- In a striking clock, a lifting lever raises a hook by pushing on this arm. The lift at the half hour has to be set at assembly, by the arm's angle to the hook, and must then stay.
- Datum: the hook's pivot axis and the hook's outer face.
- Hook and arm share a brass pipe, 4.23 mm across, which stands 1.9 mm out of that face.
- The lifting lever is 1 mm thick and lies from 0.5 to 1.5 mm out. Its rounded toe, 1.2 mm radius, pushes 13 mm from the axis, square to the radius.
- The hook turns up to 9.5 degrees. Push at the toe: under 0.2 N.
- The dial's back is 3.5 mm out from the datum face.
- Dry, lightly oiled, 300 a year.

The arm must lie in the lifting lever's plane, 0.5 mm out from the hook. I mill it from C360 brass sheet, with a 1 mm arm and a 6 mm round hub standing 0.5 mm proud on the hook's side as a spacer.

The 4.2 mm hole is reamed in the same set-up as the profile. It presses onto the 4.23 mm pipe, so the arm can be turned to the right lift with a tool and then holds by friction. The hub makes that grip 1.5 mm long.

The working face lies on a radius through the axis, so the toe pushes squarely and slides little. It runs out to 15.5 mm, 2.5 beyond the contact, to keep the toe on it as the hook turns. The arm tapers towards its end; 5 mm from the axis it is about 3 mm deep, where 0.2 N makes only 1 MPa.

The part in OpenSCAD (millimetres):

```openscad
/*
Hook arm. The lifting lever pushes squarely on the face along +x. Turning the arm on its pipe sets the lift for the half hour.

The pivot axis is z. z = 0 is the arm's face toward the dial; the hub's end, at z = 1.5, lies on the hook's outer face.
*/

$fn = 96;

PIPE_SEAT = 4.2;
LEVER_T = 1;
ARM_L = 15.5;
ARM_HUB = 0.5;
eps = 0.01;

// the arm's corners: [x, y, radius]
corners = [
    [-3.4, -3.4, 3.3],
    [3, -3.4, 6],
    [ARM_L, -1.6, 0.7],
    [ARM_L, 0, 0.3],
    [5, 0, 2],
    [2, 3.4, 3],
    [-3.4, 3.4, 3.3],
];

function xy(c) = [c[0], c[1]];

// the arc that rounds corner c, between its neighbours a and b
function corner_arc(a, c, b) =
    let (
        r = c[2],
        v = xy(c) - xy(a),
        w = xy(b) - xy(c),
        d = v / norm(v),
        turn = atan2(cross(v, w), v * w),
        side = sign(turn),
        centre = xy(c) - d * r * tan(abs(turn) / 2) + side * r * [-d[1], d[0]],
        start = atan2(d[1], d[0]) - side * 90,
        steps = ceil($fn * abs(turn) / 360)
    )
    [for (i = [0:steps])
        let (angle = start + turn * i / steps)
        centre + r * [cos(angle), sin(angle)]];

module rounded_polygon(corners) {
    n = len(corners);
    polygon([
        for (i = [0:n - 1])
            each corner_arc(corners[(i + n - 1) % n], corners[i], corners[(i + 1) % n])
    ]);
}

difference() {
    union() {
        linear_extrude(LEVER_T)
            rounded_polygon(corners);

        // hub
        cylinder(h = LEVER_T + ARM_HUB, d = 6);
    }

    translate([0, 0, -eps])
        cylinder(h = LEVER_T + ARM_HUB + 2 * eps, d = PIPE_SEAT);
}
```
